An inductive switch in a collision sensor has to see a piston rise. This piece is what it sees. Measure from the end of the piston's 6 mm rod, plus toward the robot.

The piece sits on the rod end and is held by one M3 countersunk screw, which must not stand proud. It moves in a 28 mm round well whose floor is at −0.5. The switch face is at −1, 8 mm wide, with its sensing spot 8.7 mm off the rod's axis. The piston rises 9.5 mm and may turn to any angle. A film closes the well at +12.3.

During assembly this piece lands on the well's floor and holds the piston against 300 N of springs, without touching the switch. The air in the well is that of a workshop, 5 to 60 °C. One per unit, 300 units a year.

The switch needs magnetic steel over its whole face at any angle of the piston. A round disc gives that. At 26 mm across it reaches 13 mm from the axis, and the sensing face ends at about 8.7 + 4 = 12.7 mm. It still has 1 mm of room all round in the well.

The height is limited by the film: 12.3 less the 9.5 mm stroke leaves 2.8 mm. I make the disc 2.5 mm thick, which clears the film by 0.3 mm and sinks the M3 head flush.

It is turned from free-cutting steel, tumbled to take off the burrs, and zinc plated against rust. The underside is plain. It is at once the sensing surface, the seat on the rod and the face that lands on the well's floor.

CAD program (FreeCAD, mm):

```python
"""Target. Round, so that the piston may turn. Origin: the middle of its underside."""

import FreeCAD as App
import Part
from FreeCAD import Vector

CLEARANCE = {3: 3.4, 5: 5.5, 6: 6.6, 8: 9, 10: 11}
TARGET_D = 26
TARGET_T = 2.5
SUNK_SCREW = 3
SUNK_HEAD_D = 6.72

hole_r = CLEARANCE[SUNK_SCREW] / 2
head_r = SUNK_HEAD_D / 2
sink_depth = head_r - hole_r  # 90 degree countersink

profile = Part.makePolygon([
    Vector(hole_r, 0, 0),
    Vector(TARGET_D / 2, 0, 0),
    Vector(TARGET_D / 2, 0, TARGET_T),
    Vector(head_r, 0, TARGET_T),
    Vector(hole_r, 0, TARGET_T - sink_depth),
    Vector(hole_r, 0, 0),
])
part = Part.Face(profile).revolve(Vector(0, 0, 0), Vector(0, 0, 1), 360)

result = part
Part.show(result)
```
